Needed: a drive pin, fixed for good in a crank and running in the slot of a safe's bolt slide. 50,000 a year, dry rooms, lightly greased.

Take the crank's slide-side face as zero, in mm. The crank is 3 thick, with a 5.1 hole at 14.5 from the knob's axis. The slide is 2 thick, lies between 12.2 and 14.2, and has a slot 8.4 wide. The crank can shift 0.6 away from the slide when the knob is pulled, and the pin must still bear on the slide's full thickness. On the crank's other face a bush, 16 across, sits on the knob's axis, and nothing on the pin may touch it. A forced knob loads the pin sideways with 293 N at the slide.

The pin is a cantilever: 293 N acts 13.2 mm from the crank. On its own, a 5 mm tail would see about 315 MPa. So the pin has a collar, 11 mm across and 2.5 mm high, that seats on the crank and takes the tilt. Above the collar the 8 mm shank sees 293 × 10.7 / 50 = 62 MPa.

It stands 15.5 mm out from the crank. With the crank pulled back by 0.6 mm and the end rounded by 0.6 mm, full diameter still reaches 14.3 mm, just past the slide. The 8 mm shank leaves 0.4 mm of play in the slot.

The 5 mm tail is peened to a head 7.5 mm across and 1.4 mm high, which passes the bush with 2.7 mm to spare. Soft C10C suits both cold heading and peening. The pin is zinc-plated.

The part in FreeCAD (millimetres):

```python
"""Crank pin."""

import FreeCAD as App
import Part
from FreeCAD import Vector

BUSH_DEPTH = 12.2
END_PLAY = 0.6
CRANK_T = 3
CRANK_DEPTH = BUSH_DEPTH + END_PLAY
PIN_D = 8
PIN_TAIL = 5
PLATE_T = 2
SLIDE_DEPTH = 28

PIN_L = SLIDE_DEPTH + PLATE_T + 1.3 - CRANK_DEPTH - CRANK_T
HEAD_D = 7.5
HEAD_H = 1.4
COLLAR_D = 11
COLLAR_H = 2.5


def edges_at(shape, z):
    return [e for e in shape.Edges if all(abs(v.Z - z) < 1e-4 for v in e.Vertexes)]


# Peened head, below the crank
head = Part.makeCylinder(HEAD_D / 2, HEAD_H, Vector(0, 0, -CRANK_T - HEAD_H))
head = head.makeFillet(HEAD_H / 2, edges_at(head, -CRANK_T - HEAD_H))

# Tail through the crank, collar and pin
tail = Part.makeCylinder(PIN_TAIL / 2, CRANK_T, Vector(0, 0, -CRANK_T))
collar = Part.makeCylinder(COLLAR_D / 2, COLLAR_H)
pin = Part.makeCylinder(PIN_D / 2, PIN_L - COLLAR_H, Vector(0, 0, COLLAR_H))
body = head.multiFuse([tail, collar, pin]).removeSplitter()

# Rim of the collar and root of the pin, then the pin's end
body = body.makeFillet(0.5, edges_at(body, COLLAR_H))
result = body.makeFillet(0.6, edges_at(body, PIN_L))

Part.show(result)
```
